Design the hollow output gear that turns a robot's mopping pad while the pad's shaft slides through it. Two per robot, 600,000 a year.

Datum: the gear's axis and the upper face of its ball bearing, heights upward. The bearing is a 6801 (12 mm bore), from -5 to 0. A lip seal for a 12 mm shaft lies from -9 to -6, over the wet pad, and a 12 mm bronze bush from 7 to 12. The driving pinion has 16 teeth, module 0.8, no shift, 20 mm away, from 0.3 to 5.2; above it a hub reaches to within 12.6 mm of our axis. The ratio is 34:16. The case leaves 15 mm of radius. The shaft is a 7 mm steel hexagon that slides 10.5 mm under torque; lifted, the pad's hub rises to -10. Torque is 0.22 N m, 0.47 at stall, at 190 rpm.

Water creeps up from the pad, and nylon would swell and pinch both bearing and hexagon. Acetal hardly does, and slides well on steel. Gear, hub and journals are one moulding, so they share an axis.

The gear has 34 teeth of module 0.8, 4.5 mm wide, from 0.5 to 5 mm, which keeps it under the neighbouring hub. At stall the teeth carry 0.47 N m / 13.6 mm = 35 N, about 24 MPa with a form factor of 0.4. A ring-shaped recess leaves a 2.2 mm web, so the rim cools evenly and stays round.

Below, a shoulder rests on the bearing's inner ring. The journal is 12.04 mm where the bearing grips it, then tapers slightly through the seal. Above, an 11.94 mm journal runs in the bush.

The hexagonal bore is cored from both ends and narrows to 7.2 mm inside, leaving the shaft 0.2 mm at the tightest place. At its corners 1.6 mm of wall remains. With grease, the shaft slides under load.

The model, in CadQuery:

```python
"""Mop gear. Heights count from the floor that the robot works on: the datum, the bearing's upper face, is at z = 33."""

from math import acos, cos, degrees, pi, radians, sin, tan
import cadquery as cq

FINE_DRAFT = 0.6
CORNER, RIB_ROOT = 0.8, 0.5  # radii inside a corner between two walls, and at the root of a rib
BACKLASH = 0.14
COARSE = 0.8
TOWER_Z = (45, 47, 68)
MOP_TEETH = (36, 16, 34)
MOP_HUB_D = 12
SPINDLE_HEX = 7


def polar(r, angle):
    return r * cos(radians(angle)), r * sin(radians(angle))


def hexagon(across_flats, z):
    return cq.Workplane("XY", origin=(0, 0, z)).polygon(6, across_flats / cos(radians(30)))


def teeth(module, count, z):
    """The outline at height z of involute teeth of 20 degrees, the first along +x."""
    pitch = module * count / 2
    base, root, tip = pitch * cos(radians(20)), pitch - module * 1.25, pitch + module
    involute = lambda r: degrees(tan(a := acos(base / r)) - a)
    half = lambda r: degrees((module * pi / 2 - BACKLASH * module) / (2 * pitch)) + involute(pitch) - involute(max(r, base))
    middle = (base + tip) / 2
    step = 360 / count
    outline = cq.Workplane("XY", origin=(0, 0, z)).moveTo(*polar(root, half(root) - step))
    for k in range(count):
        a = k * step
        outline = (
            outline.lineTo(*polar(root, a - half(root)))
            .lineTo(*polar(base, a - half(base)))
            .threePointArc(polar(middle, a - half(middle)), polar(tip, a - half(tip)))
            .lineTo(*polar(tip, a + half(tip)))
            .threePointArc(polar(middle, a + half(middle)), polar(base, a + half(base)))
            .lineTo(*polar(root, a + half(root)))
        )
    return outline.close()


MOP_BEARING_Z, MOP_SEAL_Z, MOP_BUSH_Z, MOP_GEAR_Z = 28, 24, 40, (33.5, 38)

low, high = MOP_GEAR_Z
shoulder, seat, bush = MOP_BEARING_Z + 5, MOP_BEARING_Z + 2.6, MOP_BUSH_Z - 0.2
lower_r, upper_r = MOP_HUB_D / 2 + 0.02, MOP_HUB_D / 2 - 0.03

hub = (
    cq.Workplane("XZ")
    .polyline([
        (0, MOP_SEAL_Z),
        (lower_r - (seat - MOP_SEAL_Z) * tan(radians(0.8)), MOP_SEAL_Z),
        (lower_r, seat),
        (lower_r, shoulder),
        (7.3 - (low - shoulder) * tan(radians(40)), shoulder),
        (7.3, low),
        (6.8, high),
        (6.8, bush),
        (upper_r, bush),
        (upper_r - (TOWER_Z[0] - bush) * tan(radians(FINE_DRAFT)), TOWER_Z[0]),
        (0, TOWER_Z[0]),
    ])
    .close()
    .revolve(360, (0, 0, 0), (0, 1, 0))
)

# The hub's roots on the two faces of the gear
part = teeth(COARSE, MOP_TEETH[2], low).extrude(high - low).union(hub)
part = part.edges(cq.selectors.BoxSelector((-8, -8, low - 0.1), (8, 8, low + 0.1), boundingbox=True)).fillet(CORNER)
part = part.edges(cq.selectors.BoxSelector((-8, -8, high - 0.1), (8, 8, high + 0.1), boundingbox=True)).fillet(RIB_ROOT)

groove = (
    cq.Sketch()
    .polygon([(7.4, high), (10.6, high), (10.4, low + 2.2), (7.5, low + 2.2), (7.4, high)])
    .vertices("<Y")
    .fillet(CORNER)
)
part = part.cut(cq.Workplane("XZ").placeSketch(groove).revolve(360, (0, 0, 0), (0, 1, 0)))

# The spindle's hexagon, drafted from both ends
lower_hex = hexagon(SPINDLE_HEX + 0.4, MOP_SEAL_Z).extrude(low - MOP_SEAL_Z, taper=FINE_DRAFT)
upper_hex = hexagon(SPINDLE_HEX + 0.44, TOWER_Z[0]).extrude(low - TOWER_Z[0], taper=FINE_DRAFT)

result = part.cut(lower_hex).cut(upper_hex)
```
